- Sets the breathing effort: turned by gloved fingers, it pushes a small cylinder that loads the valve spring.
- Datum: the end face of the valve tube; depths run inward.
- Tube: M12 x 1 thread to 7.3 mm; 11 mm bore to 12.1 mm; a cone to 10 mm at 13.3 mm; then a 10 mm bore. Outside, its end is 14.5 mm across.
- Cylinder: its end must be held anywhere from 18.8 mm (light) to 21.3 mm deep (stiff), against 6.8 to 9.7 N.
- Both ends of travel need a stop. A 3 mm pin can cross the tube 10.3 mm deep, its axis 4.3 mm off centre.
- Water must stay out of the tube. O-ring: 7.5 x 1.5.
- The setting must not drift.
- A snap-in cap closes the outer end: 14 mm body, 14.7 mm barbs, reaching 5.2 mm in.
- 5,000 a year, in sea water.

Spindle and grip are one piece of brass C360, turned, then fluted on a mill and satin chromed.

- **Travel:** 2.5 mm, or two and a half turns. Inward, the shoulder behind the grip lands on the tube's end. Outward, the end of a 5.4 mm waist meets the cross pin, so the knob can't be unscrewed and lost.
- **Seal:** a 7.6 mm groove leaves 1.2 mm for the 1.5 mm cord, a squeeze of 20%. The O-ring stays in the 10 mm bore over the whole travel, and its friction holds the setting.
- **Guide:** lands of 9.9 mm run in the 10 mm bore.
- **Grip:** 20 mm across with twelve flutes, 0.5 mm deep. They run out at the front, so the cutter leaves freely.
- **Outer end:** bored 14 mm, which takes out weight, with a 14.9 mm groove behind the mouth where the cap's barbs catch.

CAD program (FreeCAD, mm):

```python
"""Knob, drawn 2 mm short of its inward stop. z runs outward along the valve tube, whose end face, the datum, is at z = TUBE_END."""

import FreeCAD as App
import Part
from FreeCAD import Vector

KNOB_THREAD = (12, 1)
SMALL_GLAND = 2
TUBE_END = 46.3
TUBE_BORE = 10
KNOB_D, KNOB_BACK, KNOB_END, FLUTES, FLUTE_D, FLUTE_DEPTH, KNOB_CAP_D = 20, 48.3, 62, 12, 4, 0.5, 14
KNOB_FOOT, KNOB_TAPPED, KNOB_IN, KNOB_OUT, STOP_X, STOP_OFFSET, STOP_D = 27, 39, KNOB_BACK - TUBE_END, 0.5, 36, 4.3, 3
KNOB_LEAD = KNOB_TAPPED + KNOB_IN + 0.5
KNOB_GROOVE = 28.7
KNOB_FLOOR = KNOB_BACK + 3
KNOB_CATCH = KNOB_END - 3.5
FLUTE_FOOT = KNOB_END - 12
NECK_D = 14.5


def turn(start, *steps):
    """Round steps along z from start: (diameter, end), or (diameter, end diameter, end) for a cone or chamfer."""
    corners = [(0, start)]
    for *diameters, end in steps:
        corners += [(diameters[0] / 2, corners[-1][1]), (diameters[-1] / 2, end)]
    corners = list(dict.fromkeys(corners + [(0, end)]))
    outline = Part.makePolygon([Vector(r, 0, z) for r, z in corners + corners[:1]])
    return Part.Face(outline).revolve(Vector(0, 0, 0), Vector(0, 0, 1), 360)


d, land = KNOB_THREAD[0], TUBE_BORE - 0.1
knob = turn(
    KNOB_FOOT,
    (land - 0.8, land, KNOB_FOOT + 0.4),
    (land, KNOB_GROOVE),
    (TUBE_BORE - 2.4, KNOB_GROOVE + SMALL_GLAND),
    (land, STOP_X - STOP_D / 2 - KNOB_OUT),
    (2 * STOP_OFFSET - STOP_D - 0.2, STOP_X + STOP_D / 2 + KNOB_IN + 0.3),
    (land, KNOB_LEAD),
    (d - 1.4, d, KNOB_LEAD + 0.7),
    (d, KNOB_BACK - 1.6),
    (d - 1.6, KNOB_BACK),
    (NECK_D + 1, KNOB_D, KNOB_BACK + 2.5),
    (KNOB_D, KNOB_END - 3),
    (KNOB_D, KNOB_D - 3, KNOB_END),
)
knob = knob.cut(
    turn(KNOB_FLOOR, (KNOB_CAP_D, KNOB_CATCH - 2), (KNOB_CAP_D + 0.9, KNOB_CATCH), (KNOB_CAP_D, KNOB_END))
)
flute = Part.makeCylinder(
    FLUTE_D / 2, KNOB_END - FLUTE_FOOT, Vector((KNOB_D + FLUTE_D) / 2 - FLUTE_DEPTH, 0, FLUTE_FOOT)
)
flutes = [flute.rotated(Vector(0, 0, 0), Vector(0, 0, 1), i * 360 / FLUTES) for i in range(FLUTES)]

result = knob.cut(flutes).removeSplitter()
Part.show(result)
```
